We need the plate that ties the base's four posts together at the top and offers a mounting face for what stands on the base. Positions are from the robot's centre.

The posts are at (±130, ±100), each with a 13.7 mm spigot that reaches 3 mm into this plate. A 4 mm inner plate lies on the posts, flat against the underside of this one; its two solid arms, 24 mm wide, run out along the x axis past this plate's edge. A round pad of 56 mm is clamped on top at each post, and a 4 mm pin at (±152, ±100) must clock it. An antenna cover is held by M4 screws at (168, -150) and (194, -115). Customers' other modules use M6 screws, four each on circles of 380 and 440 mm, starting on the x axis. They also use eight M5 screws on the 380 mm circle, at 24° and 54° to each side of the x axis, at both ends.

The shell, with an opening of 482 mm, must lift off over it. Keep a circle of 260 mm free in the middle for plugs. Each post passes up to 500 N down. 500 a year.

This is a flat part with many holes and modest loads, so I cut it by laser from 6 mm 6061. That needs no die at 500 a year, and 6061 takes the M4 threads of the antenna cover directly.

The outside is 476 mm, which leaves 3 mm all round inside the shell's opening. The bore is 300 mm. The posts lie 164 mm from the centre, so a 56 mm pad would overhang that bore; an ear under each pad supports it fully. The ears still leave a free circle of 272 mm.

Holes of 14 mm locate on the spigots. The 3.97 mm holes hold the pad pins by a press fit, so the pins stay in the plate when a pad comes off. A laser can't hold that fit, so these four are drilled and reamed after cutting. Four 6.6 mm holes on the y axis and four M6 threads on the x axis serve the other modules, with eight smaller holes on the 380 mm circle. On the x axis the inner plate's arms shut the holes from below, so with plain 6.6 mm holes no nut would go on and no screw would pass through. These four are therefore 5 mm holes tapped M6, for screws that reach no more than 6 mm into the plate; a longer one would stand on the arm and clamp nothing. The model draws them at 6 mm, the thread's outside diameter, as it draws the M4 threads at 4 mm.

CAD program (build123d, mm):

```python
"""Top ring."""

import math
from build123d import *

COVER_SCREWS = [(168, -150), (194, -115)]
POST_X = 130
POST_Y = 100
POST_SPIGOT = (14, 7)
POSTS = [(sx * POST_X, sy * POST_Y) for sy in (1, -1) for sx in (1, -1)]
RING_T = 6
RING_D = 476
RING_BORE = 300
PAD_D = 56
MODULE_CIRCLES, PAD_HOLE_TURNS = (380, 440), (24, 54)  # the ring's holes for other top modules; a small one on each side of a pad
PAD_PIN = 22
DOWEL_SEAT = 3.97
PAD_PINS = [(x + math.copysign(PAD_PIN, x), y) for x, y in POSTS]
CLEAR = {3: 3.4, 4: 4.5, 5: 5.5, 6: 6.6, 8: 9}
SIDES = (1, -1)


def ring_of(pcd, count, start=0):
    turns = [math.radians(start + 360 * k / count) for k in range(count)]
    return [(pcd / 2 * math.cos(t), pcd / 2 * math.sin(t)) for t in turns]


def turned_by(degrees, x, y):
    return tuple(Vector(x, y).rotate(Axis.Z, degrees))[:2]


def holes(points, d):
    """Circles to cut from the sketch that is being drawn."""
    with Locations(*points):
        Circle(d / 2, mode=Mode.SUBTRACT)


MODULE_HOLES = [p for pcd in MODULE_CIRCLES for p in ring_of(pcd, 2, 90)]
MODULE_THREADS = [p for pcd in MODULE_CIRCLES for p in ring_of(pcd, 2)]  # the inner plate's arms shut these from below

with BuildPart() as ring:
    with BuildSketch() as flat:
        Circle(RING_D / 2)
        Circle(RING_BORE / 2, mode=Mode.SUBTRACT)
        with Locations(*POSTS):  # an ear under each pad
            Circle(PAD_D / 2)
        fillet(flat.vertices().filter_by(lambda v: abs(math.hypot(v.X, v.Y) - RING_BORE / 2) < 0.01 and abs(v.Y) > 1), 8)
        holes(POSTS, POST_SPIGOT[0])
        holes(PAD_PINS, DOWEL_SEAT)
        holes(COVER_SCREWS, 4)
        holes(MODULE_HOLES, CLEAR[6])
        holes(MODULE_THREADS, 6)  # M6, drilled 5
        holes([turned_by(s * turn, e * MODULE_CIRCLES[0] / 2, 0) for turn in PAD_HOLE_TURNS for s in SIDES for e in SIDES], CLEAR[5])
    extrude(amount=RING_T)

result = ring.part
```
